- Job: receive a 4.0 mm pin in a solar connector and pass its current to a 4 mm² stranded cable. Rated 7.5 A; a 6 mm² version with the same front carries 30 A.
- Datum: z = 0 lies 10 mm behind the housing's stop step; z points toward the pin.
- The pin's tip reaches back to z = 22.5.
- A separate spring band makes the contact: 11.1 mm long, 4.7 mm across when fitted. It goes in from the front and must stay in when the pin is withdrawn.
- The front end must lie between z = 33.5 and 34.2, in a housing bore of 5.45 mm.
- Six spring legs close to a 5.4 mm circle at z = 7.8 and hold the contact at any rotation, against 80 N.
- Cable jacket ends at z = -2.
- -40 to +85 °C; 400,000 a year.

A long, hollow, round part in this number suits cold forming from copper wire, followed by tinning.

The tube is 5.3 mm outside, to slide into the 5.45 mm bore, and ends at z = 33.8. A 4.7 mm bore, 12 mm deep, seats the band. Behind it the bore narrows to 4.2 mm, and that step stops the band. Once the band is in, the mouth is rolled inward to 4.2 mm over 0.6 mm. This shuts the band in and still clears the pin by 0.1 mm all round.

The wall round the band is only 0.3 mm. It leaves 4.7 mm² of copper, or 6.4 A/mm² at 30 A.

A 6.5 mm collar from z = 8 to 9.95 lies between the legs and the housing's step. The legs end at z = 7.8, so an entering pin can push the contact back 0.2 mm. A tube ending at z = 33.6 would then have its front end at z = 33.4 and miss the 33.5 limit by 0.1 mm. This is why the tube ends at z = 33.8: with the play it stays between 33.6 and 33.85. At the rear, a 2.9 mm barrel takes the strands. Six flats, pressed to 3.9 mm across, close it to 2.05 mm and pack them to 82%.

CAD program (build123d, mm):

```python
"""Socket contact."""

from build123d import *

STEP_Z = 10
PLUG_L = 12.5
NOSE_L = 22.5
LIP_L = 0.8
SOCKET_D, SOCKET_TIP_Z = 5.3, PLUG_L + NOSE_L - LIP_L - 0.4  # PV female: the contact begins within 1.5 of the nose's tip, even when pushed back 0.2 onto the ring's legs
RIM_D, RIM_L = 4.2, 0.6  # the socket's rim, rolled in over the band
SOCKET_BORES = [(4.7, 12), (4.2, 22)]  # diameter and depth: the band's seat, and the hollow behind it
SHANK_D, STOP_D, STOP_Z = 5.3, 6.5, (8, STEP_Z - 0.05)  # the collar, between the ring's legs and the step
BARREL_D, BARREL_Z, CRIMP_Z = 4.6, (-1, 6), (0, 5)
BRANCH_CRIMP = (2.9, 2.05, 3.9)


def turned(*points):
    """A solid of revolution about Z through (radius, z) points."""
    with BuildPart() as part:
        with BuildSketch(Plane.XZ):
            Polygon(*points, align=None)
        revolve(axis=Axis.Z)
    return part.part


def socket_front(rolled=True):
    """(radius, z) points from the collar's front to the axis: the tube and its bores; until the band is in, its mouth is an open cone."""
    r, tip, ((seat, seat_z), (hollow, floor)) = SOCKET_D / 2, SOCKET_TIP_Z, [(d / 2, SOCKET_TIP_Z - depth) for d, depth in SOCKET_BORES]
    rim = [(r, tip - 0.4), (seat + 0.05, tip), (RIM_D / 2 + 0.1, tip), (RIM_D / 2, tip - 0.2)] if rolled else [(r, tip + 0.15), (seat + 0.12, tip + 0.15)]
    return [(r, STOP_Z[1]), *rim, (seat, tip - RIM_L), (seat, seat_z), (hollow, seat_z), (hollow, floor + 0.5), (0, floor)]


def contact_rear(bore, closed=None):
    """(radius, z) points from the axis to the collar's front: the barrel, with a lead-in for the strands, then shank and collar."""
    (end, floor), c, r, shank, stop = BARREL_Z, bore / 2, BARREL_D / 2, SHANK_D / 2, STOP_D / 2
    waist = [(closed / 2, z) for z in CRIMP_Z[::-1]] if closed else []
    return [(0, floor + 0.4), (c, floor), *waist, (c, end + 0.3), (c + 0.2, end), (r, end), (r, floor), (shank, floor + 0.7),
            (shank, STOP_Z[0]), (stop, STOP_Z[0]), (stop, STOP_Z[1] - 0.1), (stop - 0.1, STOP_Z[1])]


crimp = BRANCH_CRIMP
front = socket_front()
crimp = crimp

(bore, closed, flats), (z0, z1), r = crimp, CRIMP_Z, BARREL_D / 2
with BuildPart() as part:
    add(turned(*contact_rear(bore, closed), *front))
    with BuildPart(mode=Mode.PRIVATE) as jaw:
        with BuildSketch(Plane.XZ):
            Polygon((flats / 2, z0), (r + 0.1, z0 - 0.8), (r + 0.1, z1 + 0.8), (flats / 2, z1), align=None)
        extrude(amount=r, both=True)
    with PolarLocations(0, 6):
        add(jaw.part, mode=Mode.SUBTRACT)

result = part.part
```
